This link joins a gripper to its arm and sets the pitch. Datum: the pitch axis, along x, with x = 0 at the arm's flat cheek. The link lies on the -x side.

At the top, a steel bush is the pivot. Its shank is 16.92 mm in diameter, and its 20 mm flange sits at x = -10 and squeezes the link against the cheek with 10 kN. Below the axis, the cheek's rounded corners reach 10.1 mm from it. Above it, the arm has a roof over the link, 10.2 mm from the axis.

At the bottom, the gripper has a dovetail along its jaws, centred on x = 0, with edges at ±6.5, 2.5 mm high and 45 degree flanks. The edges are cut back to ±5.8 and bevelled 0.3 mm, to clear a root radius of 0.4 mm. Its outer face is 20 mm below the axis. This part takes the edge at -6.5. A loose strip takes the other. Its 6 mm tongue lies on the dovetail and ends at x = 4.7, and its upper vee needs an inverted edge on this part, 14 mm below the axis. Two M4 screws, 12 mm apart, draw it in with 1.5 kN each.

A stuck sprue pulls with 50 N, 54 mm from the axis. Build rate: 1,500 a year.

Two things load the link far more than the sprue does: the bush and the wedge. The flange presses on a ring from about 8.8 to 9.7 mm radius, 52 mm², so 10 kN gives some 190 MPa. The dovetail hook is a thin lip under a wedging force. The lip is what calls for 7075. Order the bar as T7351, not T6: the screws keep the lip's root in tension all the time, and T6 can crack there from stress corrosion. The link is milled from bar and anodised.

The cheek is 10 mm thick with a round end of 10 mm radius, which matches the flange and clears the arm's roof by 0.2 mm, and a 17 mm bore. It runs down into a foot that reaches under the arm's cheek and clears it by 1.7 mm.

The foot's hook takes the edge at -6.5. It has a 0.4 mm root radius and 3.5 mm of metal behind it. On the other side an inverted dovetail edge, cut back 1 mm, enters the strip's upper vee. The face between stops at x = 3.7, 1 mm short of the tongue, so the strip can always pull up. The M4 threads run right through the foot.

The part in CadQuery (millimetres):

```python
"""Elbow link."""

import cadquery as cq

EDGE = 0.3  # broken edges and lead-ins
SCREW_PITCH = 12  # the strip's two M4 screws
ROOT_R = 0.4
TAIL_CUT = 1
LINK_W, LINK_T = 20, 10
LINK_L = 30  # from the elbow's axis to the gripper's
FOOT_SEAT, FOOT_H, FOOT_LAND = 3, 10.4, 0.3
FOOT_HEEL = 3.7
BUSH_D = 17
BODY_T = 15
DOVE_W = 13
DOVE_H = 2.5
DOVE_TOP = BODY_T / 2 + DOVE_H
FOOT_Z = DOVE_TOP + FOOT_SEAT - LINK_L  # the strip's screws, from the elbow's axis

tip, top = DOVE_W / 2, FOOT_H / 2
flank = top - FOOT_SEAT
hook = [(-LINK_T, -top), (flank - tip - FOOT_LAND, -top), (flank - tip - FOOT_LAND, FOOT_LAND - top), (-tip, -FOOT_SEAT)]
tail = [(FOOT_HEEL, -FOOT_SEAT), (FOOT_HEEL, FOOT_SEAT), (tip - TAIL_CUT, FOOT_SEAT), (tip - TAIL_CUT, FOOT_SEAT + TAIL_CUT), (tip - flank, top), (0, top)]
outline = [(x, FOOT_Z + z) for x, z in hook + tail] + [(0, 0), (-LINK_T, 0)]

link = (
    cq.Workplane("XZ")
    .polyline(outline)
    .close()
    .extrude(LINK_W / 2, both=True)
    .edges("|Y")
    .edges(cq.selectors.NearestToPointSelector((-tip, 0, FOOT_Z - FOOT_SEAT)))
    .fillet(ROOT_R)
)
link = link.union(cq.Workplane("YZ").circle(LINK_W / 2).extrude(-LINK_T))
link = link.cut(cq.Workplane("YZ").circle(BUSH_D / 2).extrude(-LINK_T))
link = link.edges("%CIRCLE").edges(cq.selectors.RadiusNthSelector(1)).chamfer(EDGE)

screws = (
    cq.Workplane("YZ", origin=(FOOT_HEEL, 0, FOOT_Z))
    .rarray(SCREW_PITCH, 1, 2, 1)
    .circle(2)
    .extrude(-(LINK_T + FOOT_HEEL))
)

result = link.cut(screws)
```
